Two mops on a cleaning robot are raised by running their drives backward, for which a one-way clutch, Ø11 × 5.4 and fluted outside, must be kept from turning while it rides up and down with the mop's Ø5 spindle. With the clutch's lower face as zero and mm upward, the spindle ends at 5.7 and pushes upward there; a spring of Ø16 outside and Ø14.4 inside presses down with 2.9 to 5.6 N from a seat at 1.5, and an optical sensor must see the part's top at the end of the stroke, its face being 16.9 up. The surrounding tower has a bore of about Ø19 with two opposite grooves, 2.8 wide and 21.2 across; travel is 2 down and 8.75 up, the drive can stall at 0.5 N m, and 400,000 holders are needed a year.

The holder slides in its tower at every lift and rubs on a turning spindle end, so it is moulded in acetal, which runs well without much grease. In white it also gives the sensor a bright face.

The clutch is pressed into a 10.9 mm bore from below, up to a shoulder. A cap 1.2 mm thick closes the top at the spindle's end. The spring's force passes through it to the mop, and with the mop raised 8.75 mm the cap stands 1.25 mm from the sensor.

A flange of Ø17.4 × 1.5 carries the spring, which is centred by the Ø13.6 body. Two lugs, 2.4 mm wide and 3 high, run in the grooves with 0.2 mm of play on each side. Each stands 0.9 mm deep in its groove, but its corners are rounded by 0.4 mm, so that 0.5 × 3 mm bears flat. At a stall of 0.5 N m each takes about 26 N there, or roughly 17 MPa, which acetal bears.

The model, in CadQuery:

```python
"""Clutch holder. Its lugs keep the one-way clutch from turning. The spindle runs free in the clutch while mopping, and is held when the gear reverses, so that it climbs the ramps.
The pad spring presses through the holder's cap on the spindle's end, and the lift sensor sees the cap.
The clutch's lower face, which is the brief's zero, lies at z = 48.8 here."""

import cadquery as cq

DRAFT = 1.0
PRESS = 0.1  # interference of a pin or ring in a moulding
LEAD_IN = 0.3
SPINDLE_Z = (5.7, 54.5)
CLUTCH, CLUTCH_Z, HOLDER_D, HOLDER_FLANGE = (5, 11, 5.4), 48.8, 13.6, (17.4, 1.5)  # bore, outside and width of the one-way clutch
LUG_R, LUG_W, LUG_H = 10.4, 2.4, 3  # its holder slides in two grooves of the tower

z, end, bore, (flange, thick) = CLUTCH_Z, SPINDLE_Z[1], (CLUTCH[1] - PRESS) / 2, HOLDER_FLANGE
holder = (
    cq.Workplane("XZ")
    .polyline([
        (bore + LEAD_IN, z), (flange / 2, z), (flange / 2, z + thick), (HOLDER_D / 2, z + thick),
        (HOLDER_D / 2 - 0.2, end + 1.2), (0, end + 1.2), (0, end), (3, end), (3, z + CLUTCH[2]),
        (bore, z + CLUTCH[2]), (bore, z + LEAD_IN),
    ])
    .close()
    .revolve(360, (0, 0, 0), (0, 1, 0))
)

lug_in = flange / 2 - 0.4
lug = (
    cq.Workplane("XY", origin=((lug_in + LUG_R) / 2, 0, z))
    .placeSketch(cq.Sketch().rect(LUG_R - lug_in, LUG_W).vertices().fillet(0.4))
    .extrude(LUG_H, taper=DRAFT)
)

result = holder.union(lug).union(lug.mirror("YZ"))
```
